Design the mount for a round glass window, 62 mm across and 2 mm thick, in the belly of a survey drone. A camera looks straight down through it.

The belly is a 1 mm plastic shell with a 68 mm hole. It is nearly level along the flight direction but curves across it: 34 mm to either side of the middle, the surface is 3.2 mm higher than at its lowest line. The glass has to lie level. The lens is 58 mm across and ends 11 mm above that lowest line, and rubber mounts let it sink a little in a landing, so keep at least 6 mm free above the glass. The camera needs a clear view 50 mm across.

Expect rain, wet grass and dust from below. The glass is fitted from inside, and there's hardly any load beyond its own 15 g. 150 a year.

Flat glass in a curved shell needs a piece that is curved outside and level inside. Printed PA12 gives both at once, and it can stay black, which suits a camera opening.

- A round body of 67.6 mm fills the 68 mm hole. A 76 mm flange lies on the shell's inner face and follows its curve, with a 4 mm wide ring for glue that keeps water out.
- The bottom is level with the belly's lowest line.
- The glass rests on a ledge 1.5 mm thick. With 2 mm of glass on it, 7.5 mm stays free below the lens. The rim stands 8 mm up, 3 mm below the lens, but the lens can sink into the recess with 3 mm to spare all round.
- The opening is 54 mm, more than the 50 mm view needs, and leaves a 4 mm seat under the glass.
- The recess above the ledge is 64 mm across, so there is 1 mm all round for sealant. It is open at the top, and the glass drops in from inside.

The part in CadQuery (millimetres):

```python
"""Window bezel, in the frame of the drone's body (the pod): y forward, z up. The window's axis is at x = 0, y = 402, and the belly's lowest line there is at z = -87 (PORT_Z)."""

import math
import cadquery as cq

GLUE = 0.1  # bond line
POD_ROWS = ((-272, 32, -15, 47), (-258, 53, -37, 69), (-235, 67, -53, 84), (-200, 78, -66, 95), (-100, 91, -82, 106), (50, 95, -87, 112), (250, 96, -87, 120), (400, 94, -87, 118))
NOSE_TIP_Y, NOSE_TIP_Z = 634, -20
POD_FULL, POD_DRAFT = 0.69, 0.04
POD_SKIN = 1.0
FIREWALL_Y = -200
NOSE_Y = 480
PUSHER_Z = 15
CAMERA_Y = 402
PORT, GLASS = 68, 62


def post(d, z0, z1, x=0, y=0):
    return cq.Workplane("XY", origin=(x, y, z0)).circle(d / 2).extrude(z1 - z0)


def smooth(rows, x):
    """A row at x, on curves that pass through the given rows and don't overshoot them."""
    rates = [[(v - u) / (b[0] - a[0]) for u, v in zip(a, b)] for a, b in zip(rows, rows[1:])]
    slopes = [rates[0], *([2 * p * q / (p + q) if p * q > 0 else 0 for p, q in zip(a, b)] for a, b in zip(rates, rates[1:])), [0] * len(rows[0])]
    k = min(max(sum(row[0] <= x for row in rows) - 1, 0), len(rows) - 2)
    h = rows[k + 1][0] - rows[k][0]
    t = (x - rows[k][0]) / h
    return [(1 + 2 * t) * (1 - t) ** 2 * a + t * (1 - t) ** 2 * h * p + t * t * (3 - 2 * t) * b + t * t * (t - 1) * h * q for a, b, p, q in zip(rows[k], rows[k + 1], slopes[k], slopes[k + 1])][1:]


def steps(start, end, count):
    return [start + (end - start) * k / count for k in range(count + 1)]


def pod_row(y, inset=0):
    """Half width, bottom, top and widest level of the pod at y."""
    y0, half, bottom, top = POD_ROWS[-1]
    if y > y0:
        round_off = math.sqrt(max(1 - ((y - y0) / (NOSE_TIP_Y - inset - y0)) ** 2, 0))
        droop = NOSE_TIP_Z * (max(y - NOSE_Y - 10, 0) / (NOSE_TIP_Y - inset - NOSE_Y - 10)) ** 2
        return (half - inset) * round_off, NOSE_TIP_Z + (bottom + inset - NOSE_TIP_Z) * round_off, NOSE_TIP_Z + (top - inset - NOSE_TIP_Z) * round_off**1.1, droop
    here, ahead = smooth(POD_ROWS, y), smooth(POD_ROWS, y + 0.1)
    rise = PUSHER_Z * (max(FIREWALL_Y - 10 - y, 0) / (FIREWALL_Y - 10 - POD_ROWS[0][0])) ** 2
    return (*(a - way * inset * math.hypot(1, (b - a) / 0.1) for a, b, way in zip(here, ahead, (1, -1, 1))), rise)


def quarter(half, end, mid):
    high = (end - mid) * POD_FULL
    return [(half, mid), (half - POD_DRAFT * min(abs(high), half), mid + high), (half * POD_FULL, end), (0, end)]


def pod_section(y, inset=0):
    """The lower half of the pod's outline at y, closed along the widest level."""
    width, bottom, _, mid = pod_row(y, inset)
    right = quarter(width, bottom, mid)
    left = [(-x, z) for x, z in right[::-1]]
    return cq.Workplane("XZ", origin=(0, y, 0)).bezier(right).bezier(left).close().val()


def pod_body(ys, inset=0):
    return cq.Workplane(obj=cq.Solid.makeLoft([pod_section(y, inset) for y in ys]))


PORT_Z = pod_row(CAMERA_Y)[1]

result = (
    post(PORT + 8, PORT_Z, PORT_Z + 8, y=CAMERA_Y)
    .intersect(pod_body(steps(CAMERA_Y - 50, CAMERA_Y + 50, 4), POD_SKIN + GLUE))
    .union(post(PORT - 0.4, PORT_Z, PORT_Z + 8, y=CAMERA_Y))
    .cut(post(GLASS - 8, PORT_Z, PORT_Z + 8, y=CAMERA_Y))
    .cut(post(GLASS + 2, PORT_Z + 1.5, PORT_Z + 8, y=CAMERA_Y))
)
```
